A toy bird's rudder is turned by a magnet inside a fixed coil. This part joins the magnet to the rudder.

Datum: the coil's centre; x left, y aft, in mm.

- Coil: bore 5.2, outside 7.4, from y -2.5 to 2.5, axis along y.
- Magnet: neodymium rod of 2 x 4, lying along x, centred on the datum. Grade N35 and no stronger, to stay under the flux index that EN 71-1 allows in toys.
- Rudder: foam sheet from x -1 to 1, starting at y 4. It may be notched to suit.
- Hinge: upright line at x -1, y 0; 25° each way. The right swing must end on the coil's rear face, by this part.
- Torque: 67 µN m.
- The magnet must not come loose in a child's hands.
- 200,000 a year.

Everything ahead of y 2.5 has to swing inside a 5.2 mm bore. So the magnet sits in an eye of only 3.4 mm, on a stem 1.4 mm high. At full right swing the stem still clears the bore by about 0.3 mm.

The eye is bored 2.05 mm for glue and is 1.5 mm thick, so it holds the magnet round its middle. A chamfer on one side leads the magnet in.

Behind the coil the stem grows to a block 2.4 mm high, let into the rudder up to y 4.8. A pad 0.8 mm thick lies on the rudder's right face as far as y 7.7 and gives the glue a flat area on the soft foam.

That does not keep the magnet out of a child's hands. Pad and block have about 12 mm² of glue on the foam, which tears at some 1 MPa, so about 12 N pulls the holder out, magnet and all. The pull test for toys asks at least 50 N, and the piece is small enough to swallow. The part misses this need, and a larger pad would only tear out more of the 2 mm sheet. A rudder of solid plastic, moulded in one with this part, would not be enough either. It would still hang on 10 mm of adhesive tape, which peels at a few newtons, from a fin of the same foam, and at 33 x 18 mm the whole rudder, magnet and all, fits the test cylinder for small parts. So no form of this part meets the need on this tail, and the lead engineer has to choose. One way is a rudder of solid plastic on a pinned hinge, with a solid post that ties the hinge to the bird's spine. At 2 mm thick that rudder alone weighs about 1 g, at the far end of an 18 g bird, and magnet, eye and stem must then pass the toy tests too. The other is to change the need: to accept that the magnet can come loose, rely on its low flux index, and keep the bird from children under three. Until that is settled, no mould should be ordered for this part. A weak magnet does not meet the need, but it limits the harm as long as the magnet can come loose. So its order must be bound to N35 before any are made: with about 3.7 kG where the standard's probe measures, 0.4 mm off its end, its flux index is 3.7² × 3.14 = 43 kG²mm², under the limit of 50. An N52 rod, with 4.5 kG, would reach 64.

The pad's front edge is also the stop. It stands at y (2.5 + 0.8 × sin 25°) / cos 25° = 3.13, so it meets the coil's end at 25°. Nylon is tough enough for these thin sections, and the shape leaves a two-part mould without slides.

The model, in CadQuery:

```python
"""Magnet holder. An eye on a stem holds the magnet inside the coil. It is let into the rudder, and its pad is glued on the rudder's right face."""

from math import cos, radians, sin
import cadquery as cq

GLUE = 0.05
PLAY = 0.1  # keeps the rounding of the pad's end just short of a half circle
PIN_LEAD_IN = 0.15
FIN_T = 2
RUDDER_THROW = 25
HINGE_X = -FIN_T / 2
COIL_Y = (-2.5, 2.5)
MAGNET_D = 2
HOLDER_H, HOLDER_T, HOLDER_END_Y, PAD_T, PAD_END_Y = 2.4, 1.5, 4.8, 0.8, 7.7
HOLDER_EYE_D, HOLDER_STEM_H = 3.4, 1.4  # they swing in the coil's bore
PAD_FRONT_Y = (COIL_Y[1] + PAD_T * sin(radians(RUDDER_THROW))) / cos(radians(RUDDER_THROW))  # meets the coil at full right rudder

holder = (
    cq.Workplane("YZ", origin=(HINGE_X, 0, 0))
    .circle(HOLDER_EYE_D / 2)
    .extrude(HOLDER_T)
    .moveTo(0, 0)
    .rect(PAD_FRONT_Y, HOLDER_STEM_H, centered=(False, True))
    .extrude(HOLDER_T)
    .moveTo(PAD_FRONT_Y, 0)
    .rect(HOLDER_END_Y - PAD_FRONT_Y, HOLDER_H, centered=(False, True))
    .extrude(HOLDER_T)
    .moveTo(0, 0)
    .circle((MAGNET_D + GLUE) / 2)
    .cutThruAll()
    .faces(">X")
    .edges(cq.selectors.RadiusNthSelector(0))
    .chamfer(PIN_LEAD_IN)
)

pad = (
    cq.Workplane("YZ", origin=(HINGE_X, 0, 0))
    .moveTo(PAD_FRONT_Y, 0)
    .rect(PAD_END_Y - PAD_FRONT_Y, HOLDER_H, centered=(False, True))
    .extrude(-PAD_T)
    .edges("|X and >Y")
    .fillet(HOLDER_H / 2 - PLAY)
)

result = holder.union(pad)
```
